Fifteen loose leads, 3.5 to 6 mm thick, must cross above a sliding drawer without touching it. Design what carries them; 60 a year. Datum: box centre, z from the ground, y to the back, in mm.
- Drawer lid: top at z 126.
- Two steel beams: inner faces at x ±173, z 128 to 158, ending at y ±272. Each has M4 threads at z 140, y ±85 and ±135. They are welded and painted, so their spacing varies.
- Plates between beam and wall, beyond y ±158: underside at z 147.
- Back wall: inside at y 302.
- Leads drop through a 145 hole at (0, 0), a 36 hole at (57, -193) and a slot round (99, 171). More come round the left beam's back end and must be tied down.
- A drag chain 60 wide, centred on x 113, moves in front of y 33. Its fixed bracket sits at z 132 on four M4 threads at x 76.5 and 149.5, y 51 and 62.

The gap between lid and plates is 21 mm, so this has to be a thin tray. I take 2 mm 5052 aluminium, laser-cut and folded, because it is light and bends to a 2 mm inside radius without cracking.

The underside lies at z 130, 4 mm over the lid, and stays smooth. That puts the top face at 132, where the chain's bracket sits on four press-in studs. Lips 16 mm high keep the leads on, save at y 25, where the chain comes in, and on the sides behind y 150, beside the beams' ends. They end 1 mm under the plates.

A tongue reaches forward to y -222 under the front hole. Its right edge is at x 79, 4 mm from the chain. Right of it the shelf starts only at y 25, which leaves the chain its lane.

The tongue's slanted left edge and the front edge beside it, at y -150 from x -169 to -20, have the same 16 mm lip, because without it a loose lead can slide off there onto the drawer's lid. The front lip's outside lies at y -154, 4 mm clear of the plates. The two lips meet at an inside corner and would overlap in the flat sheet, so each stops 4 mm short of that corner and is mitred back another 7 mm by its top.

The left lip is screwed tight to its beam through four holes. The right lip stands 1.5 mm off the other beam, and its two 6.5 mm holes float on 6 mm sleeves, so uneven beam spacing can't bow the sheet. Four slots at the back take two cable ties.

The model, in FreeCAD:

```python
"""Cable shelf. Origin under the middle of the box, on its underside, which is smooth for the lid to pass."""

import math

import FreeCAD as App
import Part
from FreeCAD import Vector

STUD_HOLE = {4: 4, 5: 5}
TUBE = 30
BEAM_X = 188
BEAM_INSIDE = BEAM_X - TUBE / 2
SHEET_T = 2
SHEET_R = 2
SHEET_BEND = SHEET_R + SHEET_T
DRAG_PITCH = 25
DRAG_X = 113
DRAG_Y = -242
DRAG_STRAIGHT = 11
DRAG_SCREWS = [(x, y) for x in (-36.5, 36.5) for y in (18, 29)]
SHELF_LIP = 16
SHELF_SIDE = 150
SHELF_BACK = 300
SHELF_NOTCH_Y = 25
TONGUE_LEFT, TONGUE_RIGHT, TONGUE_END, TONGUE_FLARE, LIP_RELIEF = 20, 79, -222, 40, 4  # reaches under the front hole, beside the chain
LIP_MITRE = 7  # how much further the lips at the inside corner are cut back by their tops, so that they don't overlap in the flat sheet
SHELF_SCREW_Z, SHELF_SCREWS = 10, [-135, -85, 85, 135]
SHELF_PLAY = 1.5
HANGER_HOLE = 6.5
BUNDLE_Y, BUNDLE_W, BUNDLE_TIES, TIE_SLOT = 276, 24, [-60, 60], (8, 3)  # the leads from the left are tied down through slots
CLEAR = {3: 3.4, 4: 4.5, 5: 5.5, 6: 6.6}  # clearance holes


def turned(point, angle):
    return App.Rotation(Vector(0, 0, 1), angle).multVec(Vector(*point))


DRAG_STUDS = [(DRAG_X + x, DRAG_Y + DRAG_STRAIGHT * DRAG_PITCH + y) for x, y in DRAG_SCREWS]


def folded(start, inward, along, up):
    """The section of a sheet with one square bend: its outer corner lies at start, and its legs run inward and up."""
    def at(x, z):
        return start + inward * x + Vector(0, 0, z)

    inner = SHEET_BEND - SHEET_R * math.sqrt(0.5)
    outer = SHEET_BEND - SHEET_BEND * math.sqrt(0.5)
    edges = Part.makePolygon([at(SHEET_BEND, 0), at(along, 0), at(along, SHEET_T), at(SHEET_BEND, SHEET_T)]).Edges
    edges.append(Part.Arc(at(SHEET_BEND, SHEET_T), at(inner, inner), at(SHEET_T, SHEET_BEND)).toShape())
    edges += Part.makePolygon([at(SHEET_T, SHEET_BEND), at(SHEET_T, up), at(0, up), at(0, SHEET_BEND)]).Edges
    edges.append(Part.Arc(at(0, SHEET_BEND), at(outer, outer), at(SHEET_BEND, 0)).toShape())
    return Part.Face(Part.Wire(edges))


def slot(x, y, length, width):
    """A slot along x through the sheet, centred on x, y."""
    r = width / 2
    half = length / 2 - r
    a, b = Vector(x - half, y - r, 0), Vector(x + half, y - r, 0)
    c, d = Vector(x + half, y + r, 0), Vector(x - half, y + r, 0)
    wire = Part.Wire([
        Part.LineSegment(a, b).toShape(),
        Part.Arc(b, Vector(x + length / 2, y, 0), c).toShape(),
        Part.LineSegment(c, d).toShape(),
        Part.Arc(d, Vector(x - length / 2, y, 0), a).toShape(),
    ])
    return Part.Face(wire).extrude(Vector(0, 0, SHEET_T))


SHELF_HALF, TONGUE_EDGE, TONGUE_FRONT = BEAM_INSIDE - SHEET_BEND, TONGUE_RIGHT - SHEET_BEND, TONGUE_END + SHEET_BEND
SHELF_RIGHT, SHELF_EDGE = BEAM_INSIDE - SHELF_PLAY, SHELF_HALF - SHELF_PLAY
SHELF_OUTLINE = [(TONGUE_LEFT, TONGUE_FRONT), (TONGUE_EDGE, TONGUE_FRONT), (TONGUE_EDGE, SHELF_NOTCH_Y), (SHELF_EDGE, SHELF_NOTCH_Y), (SHELF_EDGE, SHELF_BACK - SHEET_BEND),
                 (-SHELF_HALF, SHELF_BACK - SHEET_BEND), (-SHELF_HALF, -SHELF_SIDE), (TONGUE_LEFT - TONGUE_FLARE, -SHELF_SIDE)]
SHELF_LIPS = [((TONGUE_LEFT, TONGUE_END), (TONGUE_EDGE - LIP_RELIEF, TONGUE_END)), ((TONGUE_RIGHT, TONGUE_FRONT + LIP_RELIEF), (TONGUE_RIGHT, SHELF_NOTCH_Y - LIP_RELIEF)),
              ((SHELF_RIGHT, SHELF_NOTCH_Y), (SHELF_RIGHT, SHELF_SIDE)), ((SHELF_EDGE - LIP_RELIEF, SHELF_BACK), (LIP_RELIEF - SHELF_HALF, SHELF_BACK)),
              ((-BEAM_INSIDE, SHELF_SIDE), (-BEAM_INSIDE, -SHELF_SIDE))]
# The lips of the front edge and of the tongue's slanted edge, which meet at an inside corner
INSIDE_CORNER, TONGUE_CORNER = Vector(*SHELF_OUTLINE[-1]), Vector(*SHELF_OUTLINE[0])
SLANT = (TONGUE_CORNER - INSIDE_CORNER).normalize()
SLANT_OUT = turned(SLANT, -90) * SHEET_BEND
FRONT_LIP = ((LIP_RELIEF - SHELF_HALF, -SHELF_SIDE - SHEET_BEND), (TONGUE_LEFT - TONGUE_FLARE - LIP_RELIEF, -SHELF_SIDE - SHEET_BEND))
SLANT_LIP = (INSIDE_CORNER + SLANT * LIP_RELIEF + SLANT_OUT, TONGUE_CORNER - SLANT * LIP_RELIEF + SLANT_OUT)
SHELF_LIPS += [FRONT_LIP, SLANT_LIP]
MITRED_ENDS = [(FRONT_LIP[1], Vector(-1, 0, 0)), (SLANT_LIP[0], SLANT)]  # each with the way along its lip, from the corner
HANGERS = [y for y in SHELF_SCREWS if y > SHELF_NOTCH_Y]
TIE_SLOTS = [(x, BUNDLE_Y + side * BUNDLE_W / 2) for x in BUNDLE_TIES for side in (-1, 1)]

outline = [Vector(*point) for point in SHELF_OUTLINE]
sheet = Part.Face(Part.makePolygon(outline + outline[:1])).extrude(Vector(0, 0, SHEET_T))

lips = []
for start, end in SHELF_LIPS:
    along = Vector(*end) - Vector(*start)
    inward = turned(along, 90).normalize()
    lips.append(folded(Vector(*start), inward, 2 * SHEET_BEND, SHELF_LIP).extrude(along))
shelf = sheet.multiFuse(lips).removeSplitter()

cuts = [slot(x, y, *TIE_SLOT) for x, y in TIE_SLOTS]
for end, way in MITRED_ENDS:
    across = turned(way, -90) * SHEET_BEND
    corner = Vector(*end) - across
    points = [corner + Vector(0, 0, SHEET_BEND), corner + way * LIP_MITRE + Vector(0, 0, SHELF_LIP), corner + Vector(0, 0, SHELF_LIP)]
    cuts.append(Part.Face(Part.makePolygon(points + points[:1])).extrude(across * 2))
for x, y in DRAG_STUDS:
    cuts.append(Part.makeCylinder(STUD_HOLE[4] / 2, SHEET_T, Vector(x, y, 0)))
for size, x, places in ((CLEAR[4], -BEAM_INSIDE, SHELF_SCREWS), (HANGER_HOLE, SHELF_RIGHT, HANGERS)):
    for y in places:
        cuts.append(Part.makeCylinder(size / 2, 4 * SHEET_T, Vector(x - 2 * SHEET_T, y, SHELF_SCREW_Z), Vector(1, 0, 0)))
shelf = shelf.cut(cuts).removeSplitter()

result = shelf
Part.show(result)
```
